Background: a cup holder for an autosampler has two upright side plates and, between them, a floor on which ten 50 mL cups stand. Each machine has three holders, so 450 floors a year are needed.

Requirements, in mm from the holder's middle, x across and y along:

- The side plates are 3 thick, their inner faces at x ±37, and run from y -93 to 75.
- Each plate has two slots, 12.6 long and 3.6 high, at y -60.5 and 50.5.
- Cups stand at x ±21, y -79, -44, -9, 26 and 61. They are 29 across, with flat or conical bottoms.
- Ten full cups weigh about 7 N.
- A glass sipper comes down to 4 above the floor's top face.
- Acid is spilled here and must drain away.

Acid and a light load point to polypropylene sheet, laser cut, 3 mm thick to suit the slots. The plate is 74 mm wide and fills the space between the sides. Four tabs, 12 mm long, reach through the slots and end flush with the outer faces. They have 0.3 mm at each end and 0.6 mm in height, so the holder goes together by hand before it is joined.

Under each cup is a 14 mm hole. A flat cup stands on the rim round it, and a conical one sinks in and centres itself. But each cup covers its own hole, so with all ten in place and no other holes, spilled acid would stand round them and have no way down but over the floor's ends. Four 10 mm drain holes between the cups, at x 0 and y -61.5, -26.5, 8.5 and 43.5, let it through. They lie √(21² + 17.5²) - 14.5 - 5 = 7.8 mm clear of the cups, so none is covered. They leave 168 - 4 x 10 = 128 mm of width there, more than the cups' holes do.

The holes leave 168 - 5 x 14 = 98 mm of width in a row. Held at both sides, the floor sags 5 x 7 x 74³ / (384 x 1300 x 220) = 0.13 mm under full cups, little beside the sipper's 4 mm.

The model, in OpenSCAD:

```openscad
// Holder floor.

$fn = 96;

HOLDER_W = 80;
HOLDER_L = 192;
HOLDER_T = 3;
CUP_COLUMNS = [-21, 21];
CUP_ROWS = [for (k = [0:4]) -79 + 35 * k];
FLOOR_DRAIN_D = 10;
FLOOR_DRAIN_ROWS = [for (k = [0:len(CUP_ROWS) - 2]) (CUP_ROWS[k] + CUP_ROWS[k + 1]) / 2];  // between the cups, which cover their own holes
HOLDER_TABS = [-60.5, 50.5];
HOLDER_TAB = 12;
HOLDER_SIDE_Y = [3 - HOLDER_L / 2, HOLDER_L / 2 - 21];
CUP_SEAT = 14;  // the cups stand 4 under the sipper's lowest point; a conical one sinks into its seat
CORNER_R = 2;

module outline() {
    width = HOLDER_W - 2 * HOLDER_T;
    offset(r = CORNER_R) offset(delta = -CORNER_R)
        translate([-width / 2, HOLDER_SIDE_Y[0]])
            square([width, HOLDER_SIDE_Y[1] - HOLDER_SIDE_Y[0]]);
    for (y = HOLDER_TABS)
        translate([0, y]) square([HOLDER_W, HOLDER_TAB], center = true);
}

module holes(xs, ys, d) {
    for (x = xs, y = ys)
        translate([x, y]) circle(d = d);
}

linear_extrude(HOLDER_T)
    difference() {
        outline();
        holes(CUP_COLUMNS, CUP_ROWS, CUP_SEAT);
        holes([0], FLOOR_DRAIN_ROWS, FLOOR_DRAIN_D);
    }
```
